Under a welding robot's forearm, an opening of 90 × 100 mm gives access to the plugs of two small motors. It needs a removable closure, 400 a year, that keeps spatter and dust out and carries no load. Round the opening lies a machined pad, at least 112 × 142 mm. From the opening's centre, four M4 threads stand at ±38 mm along the 90 mm side and ±63.5 mm along the 100 mm side. The plugs end 6.5 mm inside the pad's face.

With a flat pad and 6.5 mm of free depth inside, nothing asks for a formed part. A flat plate is enough, laser-cut from 5052 sheet without any tool.

It measures 110 × 140 mm, so it stays on the pad and overlaps the opening by 10 mm on two sides and 20 mm on the others. The wider sides carry the screws, whose centres are 13.5 mm from the opening and 6.5 mm from the plate's edge. The holes are 4.5 mm for M4.

At 3.04 mm thick the sheet doesn't bow between screws 127 mm apart, and it survives being levered off its sealant. The corners are rounded by 8 mm. Tumbling takes off the laser's edge before painting, since a fitter handles the plate from below.

The part in OpenSCAD (millimetres):

```openscad
// Motor hatch.
//
// The opening's centre lies at X = 369, Y = 0, with X along its 90 mm side. Z = 0 is the outer face; the upper face lies on the pad.

$fn = 96;

CLEARANCE = 4.5; // M4
SHEET = 3.04;
HATCH_X = 369;
HATCH_HALF = [55, 70];
HATCH_RADIUS = 8;
HATCH_HOLES = [38, 63.5];
eps = 0.01;

function corners(half) = [for (s = [[1, -1], [1, 1], [-1, 1], [-1, -1]]) [s.x * half.x, s.y * half.y]];

// A rounded rectangle.
module oblong(half, radius) {
    offset(r = radius)
        square(2 * (half - [radius, radius]), center = true);
}

module blank(thickness = SHEET) {
    difference() {
        linear_extrude(height = thickness)
            oblong(HATCH_HALF, HATCH_RADIUS);
        for (p = corners(HATCH_HOLES))
            translate([p.x, p.y, -eps])
                cylinder(d = CLEARANCE, h = thickness + 2 * eps);
    }
}

translate([HATCH_X, 0, 0])
    blank();
```
